- Supports the outer end of a chain sprocket on a gearmotor's shaft, so the chain's pull doesn't overhang the gearbox.
- Datum: shaft axis, and the end plane of two support posts.
- Posts: 12 mm tubes, 35 mm to either side of the axis. An M6 screw comes through each from the motor's side, where its hole is 6.6 mm wide, and reaches 8.5 mm past the datum plane.
- Bearing 6805-2RS, 37 mm outside and 7 wide, on the sprocket's 25 mm journal. It starts at the datum plane; the journal ends 7.5 mm past it. The inner ring is 28.5 mm across and turns.
- A fixed frame stands 11.5 mm past the datum plane.
- Two tensioning shafts, 17 mm across, run parallel to the axis into that frame, 19 mm below the axis, one 36 mm to one side of it and one 38 mm to the other.
- Chain pull up to 34 Nm / 21.4 mm = 1.6 kN, at 55 rpm, in splashed mud.
- 3,000 a year.

There are 11.5 mm to the frame, so a flat plate 10 mm thick fits with 1.5 mm to spare. That thickness divides into a 7 mm bearing seat and a 3 mm shoulder. The shoulder's bore is 33 mm: it holds the outer ring and clears the turning 28.5 mm inner ring and the end of the journal.

I cut the outline from 6061-T6 by laser, then bore the seat and tap both holes in one set-up, so that the holes meet the screws when the seat is on the bearing. The posts don't centre the plate: the screws have 0.3 mm of play to each side in their 6.6 mm holes. So they stay loose until the shaft has centred the plate through its bearing, and are tightened then. Tapping the plate itself saves nuts, for which the frame leaves no room, and the screws engage 8.5 mm, 1.4 times their diameter.

The plate is 48 mm round the bearing, which leaves a 5.5 mm wall, and tapers to 16 mm ends at the posts. The taper is needed: it passes the nearer tensioning shaft by 0.9 mm. A 0.5 mm lead-in starts the bearing straight.

CAD program (OpenSCAD, mm):

```openscad
// Bearing bridge. Holds the motor sprocket's outer bearing, so that the chain's pull doesn't overhang the gearbox.

$fn = 96;
eps = 0.01;

BEARING_D = 37;
BRIDGE_BEARING_W = 7;
BRIDGE_X = 35;
BRIDGE_T = 10;
BRIDGE_D = 48;
BRIDGE_END_D = 16;
BRIDGE_BORE = 33;

module bridge_outline() {
    difference() {
        hull() {
            circle(d = BRIDGE_D);
            for (x = [-BRIDGE_X, BRIDGE_X])
                translate([x, 0]) circle(d = BRIDGE_END_D);
        }
        circle(d = BRIDGE_BORE);
    }
}

module bridge() {
    difference() {
        linear_extrude(BRIDGE_T) bridge_outline();
        translate([0, 0, -eps])
            cylinder(d = BEARING_D, h = BRIDGE_BEARING_W + eps);
        translate([0, 0, -eps])
            cylinder(r1 = BEARING_D / 2 + 0.5 + eps, r2 = BEARING_D / 2, h = 0.5 + eps);
        for (x = [-BRIDGE_X, BRIDGE_X])
            translate([x, 0, -eps]) cylinder(r = 3, h = BRIDGE_T + 2 * eps);
    }
}

bridge();
```
